Two safety shutters, one above the other, slide up and down in a switchgear panel. Each runs on a vertical rod at either side and needs a sliding block there. Datum: rod axis.
- Rod: stainless steel, 12 mm.
- Shutter: 2 mm sheet, its rear face 12 mm in front of the axis. It has two holes for M5 screws, 14 mm inward and 50 mm apart. The lower shutter is held near the block's bottom end, the upper one near its top end.
- A fixed wall stands 15 mm behind the axis.
- Travel 128 mm, between stops on the rod that are at least 297 mm apart.
- A roller pushes the shutter up to 125 mm in front of the rod; it must not jam.
- A 17 mm coil spring round the rod presses on the lower blocks.
- Condensation, no regular service.
- 6,000 a year.

Pushed 125 mm in front of its rod, a short block would tilt and bite. The stops allow 297 − 128 = 169 mm, and I use 165. Jamming would then take a friction of 165 / (2 × 125) = 0.66, far above that of acetal on steel. Acetal also doesn't rust when wet.

The section is 34 × 23 mm. Its front face lies 12 mm from the axis, where the shutter needs it, and its back keeps 4 mm from the wall. The ends are wide enough to seat the 17 mm spring. The bore is reamed to 12.2 mm.

Four M5 holes run through the block, 17.5 and 67.5 mm either side of its middle. Each shutter uses only two of them. Because the pattern is symmetrical, the block can be turned end for end, and one part fits left and right, upper and lower.

Blocks are sawn from an acetal profile, then reamed and tapped, so no mould is needed.

The part in OpenSCAD (millimetres):

```openscad
// Shutter slider.

$fn = 96;

T = 2;
ARM_LOW = 1105;
SHUTTER_Y = 676;
ROD_Y = 690;
SLIDER_BORE = 12.2;
SLIDER_LENGTH = 165;
SLIDER_FOOT = -10;
SLIDER_SCREWS = [5, 55];
SLIDER_Z = ARM_LOW + SLIDER_FOOT + SLIDER_LENGTH / 2;

eps = 0.01;
face = SHUTTER_Y + T - ROD_Y;

module block(xs, ys, zs) {
    translate([xs[0], ys[0], zs[0]])
        cube([xs[1] - xs[0], ys[1] - ys[0], zs[1] - zs[0]]);
}

difference() {
    block([-22, 12], [face, 11], [-SLIDER_LENGTH / 2, SLIDER_LENGTH / 2]);

    cylinder(d = SLIDER_BORE, h = SLIDER_LENGTH + 2 * eps, center = true);

    for (screw = SLIDER_SCREWS, side = [-1, 1])
        translate([-14, face - eps, side * (SLIDER_Z - ARM_LOW - screw)])
            rotate([-90, 0, 0])
                cylinder(d = 5, h = 11 - face + 2 * eps);
}
```
